- The fixed axle of a belt idler at the top of a lift; it doesn't turn.
- Datum: the idler's middle.
- Two ball bearings, bore 15 and 9 wide, sit in the idler with their middles 13.3 to each side.
- A steel yoke, folded from one sheet, holds the axle: two plates 4 thick with 15 holes, inner faces 19 to each side. A shim ring 1 thick lies on the axle between each bearing and its plate.
- Worst load: one belt takes the drive's full 3,200 N alone. Both strands pull down, so the axle sees 6,400 N.
- The idler is put together on a bench and must come apart for new bearings.
- Indoors. 2,000 a year.

Each bearing passes on 3,200 N, and its middle is 7.7 from the middle of the yoke plate beside it. That bends the axle with 24.6 N m. On a 15 mm section that is 75 MPa, which C45 carries easily, so the bearings' bore can set the diameter.

I turn a headed pin from bar, part it off and blacken it. The shank is 14.96, so it slides through yoke and bearings by hand. A bolt would put its thread in a yoke hole or need a special shank length, and tightening it would squeeze the yoke onto the bearings.

A 19 mm head, 2 thick, stops one end. At the other a groove, 12 in diameter and 1.35 wide, takes a standard clip. The groove starts 46.2 from the head, against 46 over the yoke, and the clip is 1.3 thick, so the pin is held with 0.25 of play and pulls out once the clip is off. A folded yoke can come out 0.3 wider, though. The clip then goes on only while a clamp pinches the two plates together; the shim rings leave them room for that.

The part in CadQuery (millimetres):

```python
"""Idler axle. The origin is under the head, on the yoke's outer face, 23 from the idler's middle; the shank runs toward -Z."""

import cadquery as cq

YOKE_GAP = 38
YOKE_T = 4

IDLER_BEARING = (15, 32, 9)
IDLER_GRIP = YOKE_GAP + 2 * YOKE_T + 0.2
d = IDLER_BEARING[0]
grip = IDLER_GRIP
head = 2
groove = 12
clip = 1.35

# (diameter, z) corners
corners = [
    (0, head),
    (d + 4, head),
    (d + 4, 0),
    (d - 0.04, 0),
    (d - 0.04, -grip),
    (groove, -grip),
    (groove, -grip - clip),
    (d - 0.04, -grip - clip),
    (d - 0.04, -grip - clip - 2),
    (d - 1.04, -grip - clip - 2.5),
    (0, -grip - clip - 2.5),
]

result = (
    cq.Workplane("XZ")
    .polyline([(diameter / 2, z) for diameter, z in corners])
    .close()
    .revolve(360, (0, 0, 0), (0, 1, 0))
)
```
